The block joins a vertical press rod to a swinging body form below it. Two a year.

Datum: where the rod's axis crosses the horizontal pivot axis, which runs front to back; y is back, z up.

- Rod: 25 mm, its flat end at z 67, with an M16 thread 26 deep.
- Pivot: a shoulder screw, 20 x 40 with an M16 end 22 long, put in from the front. Its eye is 50 across and has a ball 25 wide, centred on the rod's axis, with a 2 mm washer behind it.
- Back: parts bolt to a face at y 37 with M10 screws at x ±18, z 22 and 76, and 8 mm dowels at x 0, z 22 and 76, 12 deep.
- Left side: an M16 bar enters at y 23, z 42.

The form loads the eye with up to 3 kN, and the rod's end with 210 N m that reverses every 5 s. Indoors.

The reversing 210 N m decides how the rod is held. On its M16 thread alone, with a 13.5 mm root, it would cause about 870 MPa. So the rod stands at its full 25 mm in a bored socket, 25 mm deep. Its own thread hollows it to 16 mm as far as the socket's mouth, where the stress is 165 MPa. An M16 screw from below only draws the rod's end onto the flat floor.

Below z 30 the front is cut away to y 14.5. The eye hangs there on the rod's own axis, so side loads on it don't twist the rod. The remaining tongue is 22.5 mm thick and has the pivot's thread right through it. It tapers towards a rounded foot.

I mill it from S355, 58 mm wide and 55 deep. The back is profiled, tapped and reamed in one clamping, so dowels and screws agree. The side thread is cut in a jig, and the block is enamelled.

The model, in CadQuery:

```python
"""Rod block."""

import math
import cadquery as cq

PX = (1, 0, 0)
PY = (0, 1, 0)
NY = (0, -1, 0)
PZ = (0, 0, 1)
NZ = (0, 0, -1)
SIDES = (-1, 1)
COARSE = {4: 0.7, 5: 0.8, 6: 1, 8: 1.25, 10: 1.5, 12: 1.75, 16: 2}
CLEAR = {4: 4.5, 5: 5.5, 6: 6.6, 8: 9, 10: 11, 12: 13, 16: 17}
EDGE = 0.5  # lead-in at the mouths of tapped, reamed and bored holes


def spin(points, at=(0, 0, 0), along=PZ):
    """Revolves the outline (radius, height) about a line."""
    across = cq.Vector(*(PY if along == PX else PX))
    plane = cq.Plane(origin=at, xDir=across, normal=across.cross(cq.Vector(*along)))
    return cq.Workplane(plane).polyline(points).close().revolve(360, (0, 0), (0, 1))


def core_d(d, pitch):
    """The stock drill for a thread."""
    d = d - pitch
    return round(d, 1) if d <= 13 else math.ceil(d * 2 - 1e-6) / 2


def drilling(at, along, d, depth, thread=0, pitch=0, sink=0, flat=False):
    """A hole with its mouth, its thread at the major diameter, and the drill's point. depth is that of the full diameter; thread is the tapped length, sink the mouth's diameter; a flat one is bored to a flat floor."""
    r, core = d / 2, (core_d(d, pitch) if thread else d) / 2
    mouth = [(sink / 2, 0), (r, sink / 2 - r)] if sink else [(r, 0)]
    steps = [(r, thread), (core, thread)] if thread else []
    tip = 0 if flat else core * math.tan(math.radians(31))
    return spin([(0, 0), *mouth, *steps, (core, depth), (0, depth + tip)], at, along)


def tapped(at, along, d, length, depth=0):
    pitch = COARSE[d]
    return drilling(at, along, d, depth or math.ceil(length + 3 * pitch), length, pitch, sink=d + 2 * EDGE)


def tapped_through(at, along, d, length):
    pitch = COARSE[d]
    return drilling(at, along, d, math.ceil(length + 4 * pitch), length, pitch, sink=d + 2 * EDGE)


def reamed(at, along, d, depth):
    return drilling(at, along, d, depth, sink=d + 2 * EDGE)


def bored(at, along, d, depth):
    return drilling(at, along, d, depth, sink=d + 2 * EDGE, flat=True)


ROD_D = 25
ROD_IN = 25
BLOCK_TOP = 918
AXIS_Z = 826
EYE_BALL_W = 25
PIVOT_WASHER_T = 2
ROD_BLOCK_W, BLOCK_FRONT, BLOCK_BACK, ROD_BLOCK_R, LAP_Z, WAIST_Z = 58, -18, 37, 22, 30, 20
ROD_BLOCK_H, LAP_Y, ROD_SCREW_Z = BLOCK_TOP - AXIS_Z, EYE_BALL_W / 2 + PIVOT_WASHER_T, 50
GAUGE_BAR_Y = 23
GAUGE_BAR_Z = 42
GAUGE_BAR_IN = 20
BLOCK_SCREW_AT = [(s * 18, z) for z in (76, 22) for s in SIDES]
BLOCK_DOWEL_AT = [(0, 76), (0, 22)]
DOWEL_D = 8
DOWEL_IN = 12
ROD_BLOCK_HOLES = [
    drilling((0, 0, ROD_BLOCK_H), NZ, CLEAR[16], ROD_BLOCK_H - LAP_Z + 1),
    bored((0, 0, ROD_BLOCK_H), NZ, ROD_D, ROD_IN),
    drilling((0, 0, LAP_Z), PZ, 25, ROD_SCREW_Z - LAP_Z, flat=True),
    tapped_through((0, LAP_Y, 0), PY, 16, BLOCK_BACK - LAP_Y),
    tapped((-ROD_BLOCK_W / 2, GAUGE_BAR_Y, GAUGE_BAR_Z), PX, 16, GAUGE_BAR_IN + 3),
    *[tapped((x, BLOCK_BACK, z), NY, 10, 14.5, depth=17) for x, z in BLOCK_SCREW_AT],
    *[reamed((x, BLOCK_BACK, z), NY, DOWEL_D, DOWEL_IN + 2) for x, z in BLOCK_DOWEL_AT],
]

ROD_BLOCK_OUTLINE = [
    (-ROD_BLOCK_W / 2, ROD_BLOCK_H),
    (-ROD_BLOCK_W / 2, WAIST_Z),
    (-ROD_BLOCK_R, -ROD_BLOCK_R),
    (ROD_BLOCK_R, -ROD_BLOCK_R),
    (ROD_BLOCK_W / 2, WAIST_Z),
    (ROD_BLOCK_W / 2, ROD_BLOCK_H),
]

part = (
    cq.Workplane("XZ", origin=(0, BLOCK_BACK, 0))
    .polyline(ROD_BLOCK_OUTLINE)
    .close()
    .extrude(BLOCK_BACK - BLOCK_FRONT)
    .edges("|Y and >Z")
    .fillet(2)
    .edges("|Y and <Z")
    .fillet(20)
)
lap = cq.Workplane(origin=(-ROD_BLOCK_W, BLOCK_FRONT, -2 * ROD_BLOCK_R)).box(
    2 * ROD_BLOCK_W, LAP_Y - BLOCK_FRONT, LAP_Z + 2 * ROD_BLOCK_R, centered=False
)
part = part.cut(lap)
for hole in ROD_BLOCK_HOLES:
    part = part.cut(hole)

result = part
```
